Small parts lie on a track and are pushed along by a finger that reaches up through the track's slot. Heights are from the stroke axis: the track's underside is at 22 mm, its slot is 3 mm wide, and the finger meets parts at 24.5 mm. It bolts to the front of a moving plate, which ends at 13 mm, with M4 screws, seen from behind, at 10 mm right, 8 mm up and at 10 mm left, 8 mm down. A 7 mm centring sleeve stands 1.4 mm out of the plate at each. The finger may wander 0.25 mm sideways, and a jam brings 113 N. Parts rub on it at every stroke. 3,000 a year.

The rubbing parts ask for a hard edge, so the finger is milled from C45 flat bar, its steps are hardened, and it is blackened.

The tip is 2 mm wide. In a 3 mm slot that leaves 0.5 mm a side, twice the wander. It ends at 25.5 mm. Below the track it widens in steps to 6, 12 and 30 mm, and the 6 mm step stops at 21 mm, 1 mm under the track.

The body is 9 mm thick. Above the plate it reaches 3 mm further back, so the steps are 12 mm deep in the direction of the push. A jam gives 113 x 3.5/48 = 8 MPa at the tip's root. This lip clears the plate's edge by 0.3 mm, so only the sleeves locate the finger.

Sleeve recesses are 1.6 mm deep, and the screw heads sink into 4.4 mm counterbores, clear of the parts.

CAD program (CadQuery, mm):

```python
"""Pusher finger: x to the right seen from behind, y up from the stroke axis, z back from the front face."""

import cadquery as cq

CLEARANCE = {3: 3.4, 4: 4.5}
COUNTERBORE = {3: (6.5, 3.4), 4: (8, 4.4)}  # diameter, depth
BREAK = 0.3  # chamfer on mouths and edges
YOKE_W = 58
YOKE_H = 26
SCREW = 4  # thread of the finger's screws
TOOL_PITCH_X, TOOL_PITCH_Y = 20, 16  # the plate's four M4 holes, of which the finger uses two
SLEEVE, SLEEVE_DEPTH = 7, 1.6  # recesses for ZBH-7 centring sleeves
TOOL_HOLES = [(x * TOOL_PITCH_X / 2, y * TOOL_PITCH_Y / 2) for x, y in ((1, 1), (-1, -1), (-1, 1), (1, -1))]
SLEEVE_HOLES = TOOL_HOLES[:2]
FINGER_T, FINGER_LIP, FINGER_LIP_GAP = 9, 3, 0.3
FINGER_STEPS = ((15, 14.7), (6, 17), (3, 21), (1, 25.5))  # half width, top
FINGER_ROOT_R, FINGER_CORNER_R, FINGER_LIP_R, FINGER_TIP_EDGE = 0.5, 1, 1.5, 0.6
DIMPLE_D, DIMPLE_X, DIMPLE_Z = 1.8, 13, 5.3  # in the lowest step's ledge, on the right seen from behind


def seat(d, depth, lead=BREAK):
    """The room of a flat-bottomed seat with a lead-in, along +Z."""
    return (
        cq.Workplane("XZ")
        .polyline([(0, 0), (d / 2 + lead, 0), (d / 2, lead), (d / 2, depth), (0, depth)])
        .close()
        .revolve(360, (0, 0, 0), (0, 1, 0))
    )


def corners(places):
    """A test for upright edges at the given places, on either side."""
    return lambda e: (round(abs(e.Center().x), 1), round(e.Center().y, 1)) in places


outline = [(FINGER_STEPS[0][0], -YOKE_H / 2), FINGER_STEPS[0]]
for lower, upper in zip(FINGER_STEPS, FINGER_STEPS[1:]):
    outline += [(upper[0], lower[1]), upper]
roots = [(upper[0], lower[1]) for lower, upper in zip(FINGER_STEPS, FINGER_STEPS[1:])]

finger = (
    cq.Workplane("XY")
    .polyline(outline + [(-x, y) for x, y in reversed(outline)])
    .close()
    .extrude(FINGER_T + FINGER_LIP)
    .edges("|Z").filter(corners(roots)).fillet(FINGER_ROOT_R)
    .edges("|Z").filter(corners(FINGER_STEPS[:1])).fillet(FINGER_CORNER_R)
    .edges("|Z").filter(corners(FINGER_STEPS[1:])).chamfer(BREAK)
)

plan = (
    cq.Workplane("XY")
    .box(2 * FINGER_STEPS[0][0], 2 * YOKE_H, FINGER_T + FINGER_LIP, centered=(True, True, False))
    .edges("|Y and >Z")
    .fillet(FINGER_LIP_R)
)
side = (
    cq.Workplane("XY", origin=(0, FINGER_STEPS[-1][1] - 2 * YOKE_H, 0))
    .box(YOKE_W, 2 * YOKE_H, FINGER_T + FINGER_LIP, centered=(True, False, False))
    .edges("|X and >Y")
    .chamfer(FINGER_TIP_EDGE)
)
finger = finger.intersect(plan).intersect(side)

dimple = cq.Solid.makeCone(
    DIMPLE_D / 2, 0, DIMPLE_D / 2, cq.Vector(DIMPLE_X, FINGER_STEPS[0][1], DIMPLE_Z), cq.Vector(0, -1, 0)
)
finger = finger.cut(cq.Workplane(obj=dimple))

# Rebate for the moving plate (the yoke), which leaves the lip
rebate = cq.Workplane("XY", origin=(0, YOKE_H / 2 + FINGER_LIP_GAP - 2 * YOKE_H, FINGER_T)).box(
    YOKE_W, 2 * YOKE_H, FINGER_LIP, centered=(True, False, False)
)
finger = finger.cut(rebate)

# Screw holes from the front face; the YX plane looks forward, with its x along y
finger = (
    finger.copyWorkplane(cq.Workplane("YX"))
    .pushPoints([(y, x) for x, y in SLEEVE_HOLES])
    .cboreHole(CLEARANCE[SCREW], COUNTERBORE[SCREW][0], COUNTERBORE[SCREW][1], FINGER_T)
)

sleeve_seat = seat(SLEEVE, SLEEVE_DEPTH).rotate((0, 0, 0), (1, 0, 0), 180)
for x, y in SLEEVE_HOLES:
    finger = finger.cut(sleeve_seat.translate((x, y, FINGER_T)))

result = finger
```
